Background: a fixed shaft runs across a small combat robot and pokes through a side plate at each end. This piece goes on the outside, between plate and screw head, and keeps the plate from coming off.

- The shaft's end is 4.55 mm in diameter and stands 3.2 mm out of the plate's outer face. The plate's hole is 4.6.
- An M3 screw with a 5.6 mm head is drawn tight on the shaft's end face, so this piece fills the height beneath the head and carries no screw tension.
- In a sideways knock of 3,700 m/s² the 32 g weapon pushes the plate outward from inside; with the plate's own 10 g that makes about 155 N.
- Only the screw's head stands further out there, by 2.4 mm, and opponents scrape both.
- Two a year, one for each end.

With no screw tension to carry, plastic will do. I print it in ABS, solid, on its base, in 0.1 mm layers so that the height comes out close to 3.2 mm.

The 4.8 bore slides over the 4.55 shaft end and leaves a ring under the 5.6 head. That ring has 6.5 mm², so a 155 N knock gives about 24 MPa, which solid ABS still bears.

The base is 12.4 in diameter and 0.8 thick, which spreads the push over the plate round its hole. From there eight steps of 0.3 mm narrow it to 6.4 at the top, just wider than the screw head. The taper leaves no tall square edge for an opponent to catch, and saves material.

The model, in FreeCAD:

```python
"""Cone washer."""

import FreeCAD as App
import Part
from FreeCAD import Vector

WASHER_D, WASHER_TOP_D, WASHER_BASE_T, WASHER_BORE = 12.4, 6.4, 0.8, 4.8
WASHER_STEPS, WASHER_RISE = 8, 0.3

washer = Part.makeCylinder(WASHER_D / 2, WASHER_BASE_T)
for step in range(1, WASHER_STEPS + 1):
    radius = (WASHER_D - (WASHER_D - WASHER_TOP_D) * step / WASHER_STEPS) / 2
    washer = washer.fuse(Part.makeCylinder(radius, WASHER_BASE_T + step * WASHER_RISE)).removeSplitter()

height = WASHER_BASE_T + WASHER_STEPS * WASHER_RISE
washer = washer.cut(Part.makeCylinder(WASHER_BORE / 2, height + 2, Vector(0, 0, -1)))

result = washer.removeSplitter()
Part.show(result)
```
